This part holds the root of a drone's folding rotor arm and turns in a fork on the frame. Each aircraft has four: 8,000 a year.

Let x run outward along the arm's axis, with x = 0 abreast of the pivot.

- Arm: carbon tube, 40 mm outside, 36 mm inside.
- Pivot: upright 8 mm screw at y = 34, in two flanged bushes, 10 mm outside, with 1 mm flanges. The fork's ears are 49 mm apart.
- When open, the socket rests against a hollow tongue of the fork, on the side away from the pivot and ending at x = 31. The hollow's radius is 22.6 mm at that end and narrows by 1° a side toward the fork.
- A lock sleeve with an M48 × 2 thread draws over that tongue. Its thread starts at x = 37.
- A 9 mm cable enters through a bush made for a 32 mm hole.

The rotor lifts up to 150 N at x = 515. Drift, grit and daily folding are normal.

Pivot arm, tube seat and thread in one piece, 8,000 times a year, point to die casting. A380 is cast over one slide. Bore and thread are then turned and the pivot reamed, because those faces decide how straight the arm stands.

The tube enters a 40.1 mm bore for 63 mm and is bonded, with a 4 mm cross pin. The wall outside it is 2.5 mm at the tongue's end, x = 31, and thins inward: 2.2 mm at the pin and 1.3 mm at the tube's inner end. At the pin's holes, 150 N × 502 mm = 75 N·m gives 29 MPa on 2,610 mm³, without counting the help of tube and tongue. The holes lie top and bottom, where the bending is greatest, and their edges see up to three times that, 87 MPa; A380 yields at about 160 MPa.

The knuckle is 46.7 mm high, which leaves 0.15 mm of play at each flange. A web and a bent brace tie it to the barrel, so the thrust's moment spreads into the wall.

M48 × 2 runs from x = 37 to 58, clear of the tongue. The 32 mm mouth takes the cable's bush.

The model, in FreeCAD:

```python
"""Arm socket."""

import math
import FreeCAD as App
import Part
from FreeCAD import Vector

ARM_D = 40
PIVOT_Y = 34
CROSS_PIN_D, PIN_GRIP = 4, 0.02  # an m6 pin in a hole reamed that much under
FORK_GAP = 24.5
FORK_DRAFT = 1
MOUTH_D = 32
TONGUE_END = 31
TONGUE_R = 22.6
SOCKET_BACK, SOCKET_END, TUBE_START, CROSS_PIN_X = -8, 58, -5, 13
LOCK_D = 48
LOCK_START = 37
KNUCKLE_D = 19
HINGE_BUSH = 10
BUSH_FLANGE = 1
HINGE_PLAY = 0.15
LEAD_IN = 0.5


def tan(degrees):
    return math.tan(math.radians(degrees))


def oblong(width, depth, x=0, y=0):
    return [(x - width / 2, y - depth / 2), (x + width / 2, y - depth / 2), (x + width / 2, y + depth / 2), (x - width / 2, y + depth / 2)]


def inset(points, by):
    """A counter-clockwise outline with each side moved inward."""
    moved = []
    for a, b, c in zip([points[-1], *points], points, [*points[1:], points[0]]):
        m, n = (Vector(p[1] - q[1], q[0] - p[0], 0).normalize() for p, q in ((a, b), (b, c)))
        shift = (m + n) * (by / (1 + m.dot(n)))
        moved.append((b[0] + shift.x, b[1] + shift.y, *b[2:]))
    return moved


def sketch(points, z):
    """A polygon at height z; a third number is that corner's own radius."""
    corners = []
    for a, b, c in zip([points[-1], *points], points, [*points[1:], points[0]]):
        corner = Vector(b[0], b[1], z)
        if len(b) > 2:
            r = b[2]
            u = Vector(a[0] - b[0], a[1] - b[1], 0).normalize()
            v = Vector(c[0] - b[0], c[1] - b[1], 0).normalize()
            half = u.getAngle(v) / 2
            setback = r / math.tan(half)
            middle = corner + (u + v).normalize() * (r / math.sin(half) - r)
            corners.append([corner + u * setback, middle, corner + v * setback])
        else:
            corners.append([corner])
    edges = []
    for corner, following in zip(corners, corners[1:] + corners[:1]):
        if len(corner) == 3:
            edges.append(Part.Arc(*corner).toShape())
        edges.append(Part.LineSegment(corner[-1], following[0]).toShape())
    return Part.Wire(edges)


def drafted(points, z0, z1, draft=1):
    """An extrusion that narrows from z0 to z1."""
    narrow = inset(points, abs(z1 - z0) * tan(draft))
    return Part.makeLoft([sketch(points, z0), sketch(narrow, z1)], True, True)


def spun(points, centre, axis):
    """A closed profile revolved about an axis."""
    return Part.Face(Part.makePolygon([*points, points[0]])).revolve(centre, axis, 360)


def spun_x(profile):
    """A profile of (radius, height) revolved about the X axis."""
    return spun([Vector(h, r, 0) for r, h in profile], Vector(0, 0, 0), Vector(1, 0, 0))


def chamfered_hole(place, d, half):
    """Through a boss that reaches that far to both sides of z = 0, with a lead-in at each end."""
    r = d / 2
    x, y = place
    profile = [(0, -half), (r + LEAD_IN, -half), (r, LEAD_IN - half), (r, half - LEAD_IN), (r + LEAD_IN, half), (0, half)]
    return spun([Vector(x + radius, y, z) for radius, z in profile], Vector(x, y, 0), Vector(0, 0, 1))


KNUCKLE_HALF = FORK_GAP - BUSH_FLANGE - HINGE_PLAY


def socket_body():
    seat = TONGUE_R - 0.02
    socket = spun_x([(0, SOCKET_BACK), (17, SOCKET_BACK), (21.1, SOCKET_BACK + 1), (seat - (TONGUE_END - 2) * tan(FORK_DRAFT), 2), (seat, TONGUE_END), (seat, LOCK_START - 1.5),
                     (LOCK_D / 2, LOCK_START), (LOCK_D / 2, SOCKET_END - 1.5), (seat, SOCKET_END), (0, SOCKET_END)])
    for up in (1, -1):
        knuckle = Part.makeCone(KNUCKLE_D / 2, KNUCKLE_D / 2 - KNUCKLE_HALF * tan(1.5), KNUCKLE_HALF, Vector(0, PIVOT_Y, 0), Vector(0, 0, up))
        rib = drafted(oblong(6, 22, -2, 19), 0, up * 19, 1.5)
        brace = drafted([(14, 8), (19, 8), (19, 24, 5), (7, 37), (3, 34), (14, 22, 1.5)], 0, up * 19, 1.5)  # this brace spreads the thrust's moment into the wall
        socket = socket.fuse([knuckle, rib, brace]).removeSplitter()
    return socket


body, bore = socket_body(), ARM_D / 2 + 0.05
socket = body.cut(spun_x([(0, SOCKET_BACK), (MOUTH_D / 2, SOCKET_BACK), (MOUTH_D / 2, TUBE_START), (bore, TUBE_START), (bore, SOCKET_END - 0.6), (bore + 0.6, SOCKET_END), (0, SOCKET_END)]))
socket = socket.cut(chamfered_hole((0, PIVOT_Y), HINGE_BUSH, KNUCKLE_HALF))
socket = socket.cut(Part.makeCylinder((CROSS_PIN_D - PIN_GRIP) / 2, 60, Vector(CROSS_PIN_X, 0, -30)))

result = socket.removeSplitter()
Part.show(result)
```
